Please design the piece that keeps a ball in its socket. The ball's centre is the datum, and distances run backward from it.

The ball is 22 mm in diameter, on a 12 mm neck that leaves to the rear. It sits in a round aluminium head 44 mm in diameter whose rear face is at 14 mm. From that face the head has an M32 × 1 thread up to 6.4 mm from the centre, then a 31 mm bore up to 4.4 mm.

The head must swivel 8° every way and no further. A fixed 30 mm face stands at 21 mm and must not be touched. A side screw locks the ball with up to 500 N, which also wedges it backward against your piece.

It works at −35 °C, is wiped with ethanol, and must not shake loose. 400 a year.

Since the neck leaves to the rear, the ring goes on over it and screws in behind the ball. It is turned from 6061 aluminium, which shrinks with the head in the cold, and hard anodised because the ball rubs on it.

The spherical seat has a radius of 11.03 mm, 0.03 mm over the ball's. The 17 mm bore leaves the seat as a narrow ring and also sets the swing: at 8° the neck is 0.05 mm from the bore's rear edge, which then stops it.

If half of the 500 N reaches this seat, it pushes back with about 170 N. Four millimetres of M32 × 1 thread carry that easily. A relief groove behind the thread lets the flange seat fully.

The flange is 44 mm across, flush with the head, and 3 mm thick. Tilted by 8°, it stays about 1.7 mm off the fixed face. Thread locker secures it.

The part in build123d (millimetres):

```python
"""Head ring. The origin is the ball's centre; z runs forward, so distances to the rear are negative."""

from math import radians, sin, tan
from build123d import *

ADD = Mode.ADD
CUT = Mode.SUBTRACT
BALL_R = 11


def spot(axis, u, v, w):
    return Vector({"x": (w, u, v), "y": (u, w, v), "z": (u, v, w)}[axis])


def rounded(points, radii, closed=True):
    """A wire through the points, with its corners rounded."""
    corners = []
    for k, (p, r) in enumerate(zip(points, radii)):
        a, b = (points[k - 1] - p).normalized(), (points[(k + 1) % len(points)] - p).normalized()
        half = radians(a.get_angle(b)) / 2
        corners.append((p + a * (r / tan(half)), p + (a + b).normalized() * (r / sin(half) - r), p + b * (r / tan(half))) if r else (p,))
    edges = []
    for this, following in zip(corners, corners[1:] + corners[:closed]):
        edges += [Edge.make_three_point_arc(*this)] if len(this) > 1 else []
        edges += [Edge.make_line(this[-1], following[0])] if (this[-1] - following[0]).length > 1e-5 else []
    return Wire(edges)


def section(axis, points, level=0):
    return Face(rounded([spot(axis, *p[:2], level) for p in points], [sum(p[2:]) for p in points]))


def spin(points, mode=ADD):
    revolve(section("y", points), Axis.Z, mode=mode)


def steps(start, *lengths, bore=0, edge=0.4):
    """A turned piece along z from (diameter, end) pairs, with its ends chamfered."""
    points, z = [], start
    for d, end in lengths:
        points += [(d / 2, z), (d / 2, end)]
        z = end
    (r0, z0), (r1, z1) = points[0], points[-1]
    if edge:
        points = [(r0 - edge, z0), (r0, z0 + edge), *points[1:-1], (r1, z1 - edge), (r1 - edge, z1)]
    spin([(bore / 2, z0), *points, (bore / 2, z1)])


with BuildPart() as p:
    steps(-17, (44, -14), (30.4, -12), (32, -8), (30, -5.5), bore=17)
    Sphere(BALL_R + 0.03, mode=CUT)

result = p.part
```
